Three incubator cabinets stand on one low floor stand. This is the stand's side member, between its front and rear members. Those are 50 mm square, lie 80 to 130 mm above the floor and end in 45 degree cuts. Outside to outside they measure 725 mm. The legs stand under them, 25 and 700 mm behind the stand's front face.

The lowest cabinet presses on this part 100 and 578 mm behind that face. Three loaded cabinets weigh about 4,500 N. At 10 degrees of tilt one side may carry it all, 2,250 N at each point.

A locating pin with an M6 end 8 mm long screws in from above at 35 mm, and an M6 bolt at 690 mm. Both sit 17 mm in from the outer side. The stand is wiped with water and 70% ethanol. We need 400 a year, two for each stand.

The part has to bridge 675 mm between legs, close two corners and hold two M6 screws. A length of square tube does all three, so I saw it from 50 x 50 x 3 mm S235.

- **Ends.** Both are mitred at 45 degrees, 725 mm over the long side. The corners then close with no open tube end for liquid to enter.
- **Strength.** The rear load point is the worst: 2,090 N from the rear leg x 122 mm = 255 Nm. Over a section modulus of about 8,000 mm³ that is 32 MPa.
- **Screw holes.** A 3 mm wall would hold only three turns of M6 thread. The holes are therefore 6.6 mm clear, in the top wall only, with a nut welded beneath each. They lie 18 mm inside the mitred cut, so the nuts can be reached until the frame is closed.

The stand is powder-coated after welding, which covers the seams too.

CAD program (OpenSCAD, mm):

```openscad
// Side rail, drawn about the middle of the tube. X runs along it, and the stand's
// front and rear faces lie 362.5 mm from the origin. The outer side looks to -Y, the top to +Z.

$fn = 96;

HALF = 535;
DEPTH = 725;
PIN_X = 518;
PIN_Y = 35;
TUBE = 50;
TUBE_WALL = 3;
TUBE_R = 4.5;
RAIL_HOLES = [for (s = [-1, 1]) [s * (DEPTH / 2 - PIN_Y), HALF - PIN_X - TUBE / 2]];
HOLE_D = 6.6;
eps = 1;

module rounded_square(w, h, r) {
    offset(r = r) square([w - 2 * r, h - 2 * r], center = true);
}

module hollow(w, h, wall, r) {
    difference() {
        rounded_square(w, h, r);
        rounded_square(w - 2 * wall, h - 2 * wall, r - wall);
    }
}

// A length along X whose long side looks to -Y.
module mitred(length, width) {
    long = length / 2 + eps;
    short = long - width - 2 * eps;
    y = width / 2 + eps;

    intersection() {
        rotate([90, 0, 90])
            linear_extrude(height = length + 2 * eps, center = true)
                children();
        linear_extrude(height = 2 * width, center = true)
            polygon([[-long, -y], [long, -y], [short, y], [-short, y]]);
    }
}

difference() {
    mitred(DEPTH, TUBE) hollow(TUBE, TUBE, TUBE_WALL, TUBE_R);

    // through the upper wall only
    for (p = RAIL_HOLES)
        translate(p) cylinder(d = HOLE_D, h = TUBE);
}
```
